- The conductor of a four-pole induction rotor: a bar in every slot, joined at both ends.
- Rotor pack: 240 long, 139.1 dia when finished, 28 closed slots. Each runs from radius 47.2 to 68.4, 3.6 wide at the inner end and 6.4 at the outer, and turns 10° over the length.
- The outside of the pack is turned after this part is in place.
- At each end, a balancing ring: hub 78 dia, and a rim of 108 dia that begins 19 mm from the pack's face.
- The rotor must pass a 140 mm stator bore.
- Speed to 7,500 rpm; 15 kW continuous.
- Volume: 1,000 a year.

Skewed, closed slots can't take loose bars, so the cage is die cast straight into the pack and forms its own end rings.

With four poles and 28 bars, a ring carries 1 / (2 sin(360° / 28)) = 2.25 times a bar's current. A bar has about 102 mm², so the ring needs 230; it has about 255. A solid ring would be a thick lump that shrinks and pores. It is cored to a trough instead, with a floor of 5.5 mm, side walls that taper from 6.1 to 4.6, and draft of 3° outside and 4.4° in the trough.

The rings are 138 outside, just under the turned pack, and 90 inside, clear of the hub. At 17 long they stay 2 mm off the balancing rims. Spin stress is only 2,700 x 54² = 8 MPa.

The melt is 99.7% aluminium, which is common for rotors. A380 fills the slots well but conducts less than half as well: about 23% of copper's figure, against 59%. At the same current an A380 cage would make 59 / 23 = 2.6 times the heat, and 15 kW continuous would not be held. The 99.7% melt yields at about 25 MPa, still three times the spin stress.

The model, in CadQuery:

```python
"""Rotor cage, die cast in 99.7% aluminium."""

from math import asin, cos, radians, sin, tan
import cadquery as cq

STACK_L = 240
STATOR_SLOTS = 36
ROTOR_SLOTS, ROTOR_SLOT, ROTOR_SKEW = 28, (49, 1.8, 65.2, 3.2), 360 / STATOR_SLOTS  # skewed by one stator slot
END_RING_BORE, END_RING_D, END_RING_L, END_RING_WALL, END_RING_DRAFT = 90, 138, 17, 5.5, 3


def slot_shape(slot):
    """A drop-shaped slot along +x."""
    near, near_r, far, far_r = slot
    lean = asin((far_r - near_r) / (far - near))
    p = (near - near_r * sin(lean), near_r * cos(lean))
    q = (far - far_r * sin(lean), far_r * cos(lean))
    return (
        cq.Workplane("XY")
        .moveTo(*p)
        .lineTo(*q)
        .threePointArc((far + far_r, 0), (q[0], -q[1]))
        .lineTo(p[0], -p[1])
        .threePointArc((near - near_r, 0), p)
        .close()
        .val()
    )


def rotor_bar():
    slot = slot_shape(ROTOR_SLOT)
    sections = [
        slot.moved(cq.Location((0, 0, share * STACK_L), (0, 0, 1), share * ROTOR_SKEW))
        for share in (0, 0.5, 1)
    ]
    return cq.Solid.makeLoft(sections)


inner, outer, wall, lean = END_RING_BORE / 2, END_RING_D / 2, END_RING_WALL, END_RING_L * tan(radians(END_RING_DRAFT))
bars = cq.Workplane("XY").polarArray(0, 0, 360, ROTOR_SLOTS).eachpoint(rotor_bar())

# End rings, cored to even walls
end, floor = -END_RING_L, -wall
trough = [(outer - lean, end), (outer - wall, end), (outer - wall - lean, floor), (inner + wall + lean, floor), (inner + wall, end), (inner + lean, end)]
half_section = (
    cq.Sketch()
    .polygon([(inner, 0), (outer, 0), *trough, (inner, 0)])
    .vertices("not >Y")
    .fillet(1)
)
end_ring = cq.Workplane("XZ").placeSketch(half_section).revolve(360, (0, 0, 0), (0, 1, 0))

cage = end_ring.union(bars).union(end_ring.mirror("XY", (0, 0, STACK_L / 2)))

result = cage
```
